Close the inner end of a battery housing that dives to 500 m and is tested at 60 bar. The housing is an aluminium tube, 170 mm outside with a 154 mm bore, whose mouth widens to 155.8 mm over the first 2.2 mm; its end face has six M4 threads, 10 mm deep, on a 162 mm circle. Measured from that face, the cells fill the bore from 15 mm inward, and a second battery leaves 14 mm free outward. No cable passes here. The water is slightly acid, the housing holds a partial vacuum before a dive, and six caps are needed a year.

Water pressure pushes this cap onto its tube, so the six M4 screws only hold it on deck. It needs stiffness and a sure seal. I turn it from 6061-T6 and hard anodise it, the same metal as the tube, so that the two don't corrode each other.

The middle is 18 mm thick. Supported at 81 mm radius, it sees 1.24 × 5 × (81/18)² = 126 MPa at 500 m and 151 MPa in the test, against a yield of about 240.

Two O-rings of 3 mm sit in grooves 2.35 mm deep. With 0.05 mm of play a side, they are squeezed by 0.6 mm, a fifth. They need a spigot 14 mm long, which stops 1 mm short of the cells. The middle needs no such depth, so a recess 138 mm across and 4 mm deep saves 0.16 kg. The flange stands out 8 mm, or 12 mm with the screw heads.

The model, in build123d:

```python
"""Blind cap. z = 0 is its outer face and the spigot points down, so that the tube's end face lies at z = -8."""

import math
from collections import namedtuple
from build123d import *

STUD_HOLE = 10.2
POWER_SCREW = (-3, 17)
WALL, CAP_FLANGE, SPIGOT, SPIGOT_PLAY, CAP_RECESS, CAP_SCREWS = 8, 8, 14, 0.1, 4, 6
CAP_T = CAP_FLANGE + SPIGOT - CAP_RECESS  # the cap's middle
GROOVE_W = 4
GROOVE_DEPTH = 2.35
GROOVE_Z = (4, 10)
BIG_BORE, SMALL_BORE = 154, 100
BATTERY_PLUG = (52, 24)
BATTERY_VENT = (50, -27)
HANDLE_AT = (-52, 42)
CELL_PITCH = 21.4
BATTERY_ANODE = (0, -50)
GLAND_RINGS, COMPUTER_VENT = ((63, 16), (35, 9)), (58, 0)  # radius and number of the computer's penetrators; x and y of its vacuum port
STACK_SCREWS = ((-42.86, 40), (-42.86, -40), (42.86, 36.2), (42.86, -37.46))  # PC/104 holes
DRIVE_RING = 31
DRIVE_PLUGS = 7
SINK_SCREW = 10
POWER_POST_R = 38
PITCH = {2: 0.4, 3: 0.5, 4: 0.7, 5: 0.8, 8: 1.25, 10: 1, 12: 1, 16: 1.5, 18: 1}  # from M10 up they are the connectors' fine threads
CLEAR = {2: 2.4, 3: 3.4, 4: 4.5, 5: 5.5}
DRILL_POINT, EDGE = 118, 0.5  # EDGE: the usual chamfer
SIGNS = (1, -1)
Bore = namedtuple("Bore", "at d depth along tap tap_depth through", defaults=((0, 0, -1), 0, 0, False))


def polar(r, degrees):
    return r * math.cos(math.radians(degrees)), r * math.sin(math.radians(degrees))


def ring_of(r, count, first=0, about=(0, 0)):
    """Evenly spaced points on a circle."""
    return [(about[0] + x, about[1] + y) for x, y in (polar(r, first + 360 * k / count) for k in range(count))]


def outline(points, r=0, plane=Plane.XY):
    """A polygon, with all corners rounded if r is given."""
    area = sum(a[0] * b[1] - a[1] * b[0] for a, b in zip(points, [*points[1:], points[0]]))
    with BuildSketch(plane) as sketch:
        Polygon(*(points if area > 0 else points[::-1]), align=None)
        if r:
            fillet(sketch.vertices(), r)
    return sketch.sketch


def turned(outside, inside=()):
    """The half section of a turned piece, from (diameter, z) lists that both run upward."""
    inside = inside or [(0, outside[0][1]), (0, outside[-1][1])]
    return outline([(d / 2, z) for d, z in [*outside, *inside[::-1]]], plane=Plane.XZ)


def clear(at, d, depth, along=(0, 0, -1)):
    """A plain hole through a wall of that depth."""
    return Bore(at, d, depth, along, through=True)


def tapped(at, size, depth, along=(0, 0, -1), through=False):
    """A tapped hole; a blind one is drilled three pitches deeper."""
    core = round(size - PITCH[size] + 0.01, 1)
    return Bore(at, core, depth if through else depth + 3 * PITCH[size], along, size, depth, through)


def drilled(holes):
    """The solids that drills and taps take away."""
    tools = []
    for hole in holes:
        r = (hole.tap or hole.d) / 2
        points = [(0, 0), (r, 0), (r, hole.depth), (0, hole.depth)]
        if not hole.through:
            point = hole.d / 2 / math.tan(math.radians(DRILL_POINT / 2))
            step = [(r, hole.tap_depth), (hole.d / 2, hole.tap_depth)] if hole.tap else []
            points = [(0, 0), (r, 0), *step, (hole.d / 2, hole.depth), (0, hole.depth + point)]
        section = Face(Wire.make_polygon([(x, 0, z) for x, z in points]))
        tools.append(Plane(hole.at, z_dir=hole.along) * Solid.revolve(section, 360, Axis.Z))
    return tools


def flange_screws(bore):
    return ring_of((bore + WALL) / 2, CAP_SCREWS, 30)


def cap_profile(bore, recessed=True):
    """Two grooves for O-rings of 3 mm, squeezed by a fifth."""
    d, spigot, tip, recess = bore + 2 * WALL, bore - SPIGOT_PLAY, -CAP_FLANGE - SPIGOT, bore - 2 * WALL
    grooves = []
    for z in GROOVE_Z[::-1]:
        low, high = -CAP_FLANGE - z - GROOVE_W / 2, -CAP_FLANGE - z + GROOVE_W / 2
        grooves += [(spigot, low), (spigot - 2 * GROOVE_DEPTH, low), (spigot - 2 * GROOVE_DEPTH, high), (spigot, high)]
    outside = [(spigot - 2 * EDGE, tip), (spigot, tip + EDGE), *grooves, (spigot, -CAP_FLANGE), (d - 2 * EDGE, -CAP_FLANGE), (d, EDGE - CAP_FLANGE), (d, -1), (d - 2, 0)]
    return outside, [(recess, tip), (recess, -CAP_T), (0, -CAP_T), (0, 0)] if recessed else []


def cap_holes(bore, ports=(), inside=(), outside=(), plain=(), thickness=CAP_T):
    """ports are tapped through, and plain ones only drilled; the screws' holes inside and outside are blind. All are (size, x, y)."""
    return [
        *(clear((x, y, 0), CLEAR[4], CAP_FLANGE) for x, y in flange_screws(bore)),
        *(tapped((x, y, 0), size, thickness, through=True) for size, x, y in ports),
        *(clear((x, y, 0), size, thickness) for size, x, y in plain),
        *(tapped((x, y, -thickness), size, 2 * size + 1.5, (0, 0, 1)) for size, x, y in inside),
        *(tapped((x, y, 0), size, 2 * size) for size, x, y in outside),
    ]


PACK_SCREWS = [(s * 2 * CELL_PITCH, 0) for s in SIGNS]  # in the places of two cells that are left out
HANDLE_SCREWS = [(HANDLE_AT[0], s * HANDLE_AT[1]) for s in SIGNS]
POWER_SCREWS = [(POWER_SCREW[0], s * POWER_SCREW[1]) for s in SIGNS]
COMPUTER_PORTS = [at for r, count in GLAND_RINGS for at in ring_of(r, count, 90 + 180 / count)]
DRIVE_PORTS, DRIVE_SUPPLY, DRIVE_VENT = ring_of(DRIVE_RING, DRIVE_PLUGS, 180), 0, 3  # the other five take receptacles
POWER_POSTS = [polar(POWER_POST_R, 360 * k / DRIVE_PLUGS) for k in (0, 2, 5)]
CAP_HOLES = {
    "battery lid": cap_holes(
        BIG_BORE, [(10, *BATTERY_VENT)], [(4, *at) for at in PACK_SCREWS],
        [*((5, *at) for at in (*HANDLE_SCREWS, BATTERY_ANODE)), *((4, BATTERY_PLUG[0] + x, BATTERY_PLUG[1] + y) for x, y in POWER_SCREWS)], [(16, *BATTERY_PLUG)],
    ),
    "blind cap": cap_holes(BIG_BORE),
    "vent cap": cap_holes(BIG_BORE, [(10, *COMPUTER_VENT)]),
    "connector cap": cap_holes(BIG_BORE, [(10, *at) for at in COMPUTER_PORTS], [(3, *at) for at in STACK_SCREWS], thickness=CAP_FLANGE + SPIGOT),
    "drive cap": cap_holes(
        SMALL_BORE, [(16, *DRIVE_PORTS[DRIVE_SUPPLY]), (10, *DRIVE_PORTS[DRIVE_VENT])], [*((4, *at) for at in ring_of(SINK_SCREW, 2, 90)), *((3, *at) for at in POWER_POSTS)],
        [(5, 0, 0)], [(STUD_HOLE, *at) for k, at in enumerate(DRIVE_PORTS) if k not in (DRIVE_SUPPLY, DRIVE_VENT)],
    ),
}
profile = cap_profile(BIG_BORE)
holes = CAP_HOLES["blind cap"]

with BuildPart() as piece:
    revolve(turned(*profile), Axis.Z)
    if holes:
        add(drilled(holes), mode=Mode.SUBTRACT)

result = piece.part
```
